- Closes one end of an outdoor switchgear enclosure, 1880 mm deep with walls 1100 mm high. A cable and bus bay stands 15 mm off it, against a flange welded round the bus opening.
- Datum: foot of the outer face, on the depth's centreline.
- Bus opening: 740 x 300 mm, centred 250 mm to the rear and 350 mm up. Four M10 bolts round it, 500 x 350 mm apart, come from the bay and screw into the flange.
- Control cables: grommet for a 40.4 mm hole, 560 mm to the front, 1000 mm up.
- Front and rear strips start 38 mm inside the outer face. Their M8 bolts lie 913 mm from the centreline, 70 and 290 mm up.
- Roof members bolt down with M8, 20 mm inside the outer face, 124 and 868 mm either side of the centreline.
- Two lifting lugs sit on the outer face, 980 mm apart, centred 250 mm to the rear. With a 1.5 t enclosure on four lugs, each takes 3.7 kN if they share evenly. The enclosure is stiff and may hang on two diagonal lugs, so each must hold 7.4 kN. Bars behind them pass this to the tank.
- Rain, sun and public reach. 80 a year.

The wall needs stiff edges and many accurate holes, but 80 a year does not pay for press tools. I laser cut it from 3 mm S235 and fold it, so every opening comes from one cut.

Both upright edges fold into corner posts: a 38 mm face, then a 45 mm return. The face fills the space beside the front strips, and the return has 9 mm holes for their bolts. Top and bottom edges fold inward by 34.5 mm. That leaves metal on both sides of the roof bolts, which sit 20 mm in.

The corners are notched so that the flanges and posts can fold without tearing. Left so, each top corner would be open to rain and to a pushed wire: a 6 mm notch, and a 3 mm slit between flange and post. Each bottom corner has the same notch, open to a pushed wire just above the pad; the slit there lies on the pad, but the notch leads into it. So I have the notch and the slit filled and welded shut at all four corners before coating. The slits' welds are dressed flush. The notches' welds lie 1.8 mm under the faces and need no dressing. The bus opening has 40 mm corner radii, and its four bolt holes are 11 mm.

The outer face has no tank-bolt holes: the bars welded behind it pass the lifting load to the tank. Powder coating follows all welding. The model still lacks the flange round the bus opening, the lifting lugs and the bars behind them.

The model, in build123d:

```python
"""Left wall. Its inside lies toward -x and its front toward +y."""

from build123d import *

X, Y, Z = Vector(1, 0, 0), Vector(0, 1, 0), Vector(0, 0, 1)
CUT = Mode.SUBTRACT
CLEAR = {3: 3.4, 4: 4.5, 5: 5.5, 8: 9, 10: 11, 12: 13.5, 16: 18}  # clearance holes
LENGTH = 2030
DEPTH = 1880
WALL_H = 1100
SHEET = 3
BEND = 2 * SHEET  # outer radius of a fold
POST_W, POST_D, WALL_FLANGE = 38, 45, 34.5
MEMBER_BOLT_D = 27
MEMBER_BOLT_Z = (70, 290)
RAIL_BOLT_D = 72
GUTTER_BOLT_Y = 124
TOP_BOLT_X, TOP_BOLT_Y = LENGTH / 2 - 20, [s * y for s in (-1, 1) for y in (GUTTER_BOLT_Y, DEPTH / 2 - RAIL_BOLT_D)]
THROAT_W, THROAT_H, GLAND_Y, GLAND_Z, GLAND_HOLE = 740, 300, -560, 1000, 40.4
THROAT_RIM = 50
THROAT_CORNER = 40
THROAT_BOLT_SPAN = 500
TANK_Y = 250
BUS_Z = 350


def corners(width, height):
    return [(a * width / 2, b * height / 2) for a in (-1, 1) for b in (-1, 1)]


THROAT_BOLTS = corners(THROAT_BOLT_SPAN, THROAT_H + THROAT_RIM)


def outline(points):
    """A face through corners (u, v) or (u, v, radius)."""
    face = Face(Wire.make_polygon([p[:2] for p in points]))
    for radius in sorted({p[2] for p in points if len(p) > 2}):
        spots = [Vector(p[:2]) for p in points if p[2:] == (radius,)]
        face = face.fillet_2d(radius, [v for v in face.vertices() if any((Vector(v) - s).length < 1e-3 for s in spots)])
    return face if face.normal_at().Z > 0 else -face


def beside(line, gap):
    """The line that runs gap to the left of this one."""
    points = [Vector(p) for p in line]
    normals = [Z.cross(b - a).normalized() for a, b in zip(points, points[1:])]
    moved = [p + (m + n) * (gap / (1 + m.dot(n))) for p, m, n in zip(points, normals[:1] + normals, normals + normals[-1:])]
    return [(p.X, p.Y) for p in moved]


def folded(line, thick=SHEET, radius=None):
    """The section of a sheet that lies to the left of the line, its folds rounded to one thickness inside."""
    inner = radius or thick
    left = [(Vector(b) - Vector(a)).cross(Vector(c) - Vector(b)).Z > 0 for a, b, c in zip(line, line[1:], line[2:])]
    other = beside(line, thick)
    near = [line[0], *((*p, inner + thick * turn) for p, turn in zip(line[1:], left)), line[-1]]
    far = [other[0], *((*p, inner + thick * (not turn)) for p, turn in zip(other[1:], left)), other[-1]]
    return outline(near + far[::-1])


def make_end_wall():
    """Outer face on x = 0; both edges are folded into corner posts."""
    half = DEPTH / 2
    with BuildPart() as wall:
        with BuildSketch():
            add(folded([(-POST_W, POST_D - half), (-POST_W, -half), (0, -half), (0, half), (-POST_W, half), (-POST_W, half - POST_D)]))
        extrude(amount=WALL_H)
        with Locations((0, 0, 0), (0, 0, WALL_H)):
            Box(2 * BEND, DEPTH, 2 * BEND, mode=CUT)
        with BuildSketch(Plane.XZ):
            add(folded([(-WALL_FLANGE, 0), (0, 0), (0, WALL_H), (-WALL_FLANGE, WALL_H)]))
        extrude(amount=half - BEND, both=True)
        # Corner welds: they close the slits between flanges and posts, then the notches, where they lie just under the folds
        with BuildSketch(Plane.XZ):
            with Locations(*((-(WALL_FLANGE + BEND) / 2, z) for z in (SHEET / 2, WALL_H - SHEET / 2))):
                Rectangle(WALL_FLANGE - BEND, SHEET)
        extrude(amount=half - SHEET / 2, both=True)
        with Locations(*((-BEND, s * (half - BEND), z) for s in (-1, 1) for z in (BEND, WALL_H - BEND))):
            Box(1.4 * BEND, 1.4 * BEND, 1.4 * BEND)
        with BuildSketch(Plane.YZ.offset(-POST_W)):
            with Locations(*((s * (half - MEMBER_BOLT_D), z) for s in (-1, 1) for z in MEMBER_BOLT_Z)):
                Circle(CLEAR[8] / 2)
        extrude(amount=SHEET, mode=CUT)
        with BuildSketch(Plane.XY.offset(WALL_H)):
            with Locations(*((TOP_BOLT_X - LENGTH / 2, y) for y in TOP_BOLT_Y)):
                Circle(CLEAR[8] / 2)
        extrude(amount=-SHEET, mode=CUT)
    return wall.part


def throat():
    """The openings for the bus and the control cables between an enclosure and a bay"""
    with BuildSketch() as holes:
        with Locations((TANK_Y, BUS_Z)):
            RectangleRounded(THROAT_W, THROAT_H, THROAT_CORNER)
            with Locations(*THROAT_BOLTS):
                Circle(CLEAR[10] / 2)
        with Locations((GLAND_Y, GLAND_Z)):
            Circle(GLAND_HOLE / 2)
    return holes.sketch


wall = make_end_wall()
hand = -1

with BuildPart() as opened:
    add(wall)
    with BuildSketch(Plane((0, 0, 0), x_dir=Y * hand, z_dir=X * hand)):
        add(throat())
    extrude(amount=SHEET, both=True, mode=CUT)

result = opened.part
```
